- Mounting plate for the electrics in a welding machine's control cabinet, wired on the bench and then put in as a unit. Two cabinets per set: 240 a year.
- Datum: the plate's centre, x across, y up.
- It lies on two steel bars in the cabinet with M4 threads at x ±125, y ±125. The cabinet's back wall is 6 mm behind the plate.
- It carries:
  - a DIN rail, two M4 screws at x -117 and 97, y 80;
  - two motor drives with feet 4 mm thick, M4 at x -84 and -6, y -108 and 8;
  - a circuit board on M3 pillars at x 44 and 104, y -105 and 5.
- All this weighs under 3 kg. Devices are replaced from the front, with no access behind.
- Some drives have metal feet, which should touch bare metal.

With no access behind, every device needs a fixed thread, yet the plate should stay thin. Pressed-in nuts solve this. Six 5.4 mm holes take M4 nuts for rail and drives, and four 4.2 mm holes take the board's M3 pillars.

The plate is 2 mm galvanised DX51D, laser-cut and drilled, with no further finish. Paint would insulate the drives' feet; zinc leaves them on metal and still keeps off rust.

At 276 mm square, it reaches 13 mm beyond the centres of its four 4.5 mm fixing holes. The corners are rounded to 4 mm for the hands that lift it in.

The 6 mm behind the plate is enough. An M4 nut stands 2 mm proud, and a 10 mm screw through a drive's 4 mm foot ends 4 mm behind the plate, 2 mm short of the wall.

CAD program (CadQuery, mm):

```python
"""Chassis plate."""

import cadquery as cq

CLEAR = {3: 3.4, 4: 4.5, 5: 5.5, 6: 6.6, 8: 9, 10: 11, 12: 13.5}  # ISO 273 medium
CLINCH = {3: (4.2, 6.3, 1.5), 4: (5.4, 7.9, 2)}  # self-clinching nuts: hole, body, height


def grid(dx, dy, at=(0, 0)):
    return [(at[0] + i * dx / 2, at[1] + j * dy / 2) for i in ((-1, 1) if dx else (0,)) for j in ((-1, 1) if dy else (0,))]


CHASSIS = 276
CHASSIS_T = 2
CHASSIS_SCREWS = 250
DIN_AT = (-10, 80)
DIN_SCREWS = 214
DRIVE_SCREWS = 116
DRIVES_AT = [(-84, -50), (-6, -50)]
BOARD_SCREWS = (110, 60)
BOARD_AT = (74, -50)

plate = (
    cq.Workplane("XY")
    .box(CHASSIS, CHASSIS, CHASSIS_T, centered=(True, True, False))
    .edges("|Z")
    .fillet(4)
    .faces(">Z")
    .workplane(origin=(0, 0, 0))
    .pushPoints(grid(CHASSIS_SCREWS, CHASSIS_SCREWS))
    .hole(CLEAR[4])
    .pushPoints(grid(DIN_SCREWS, 0, DIN_AT) + [p for at in DRIVES_AT for p in grid(0, DRIVE_SCREWS, at)])
    .hole(CLINCH[4][0])
    .pushPoints(grid(*BOARD_SCREWS[::-1], BOARD_AT))
    .hole(CLINCH[3][0])
)

result = plate
```
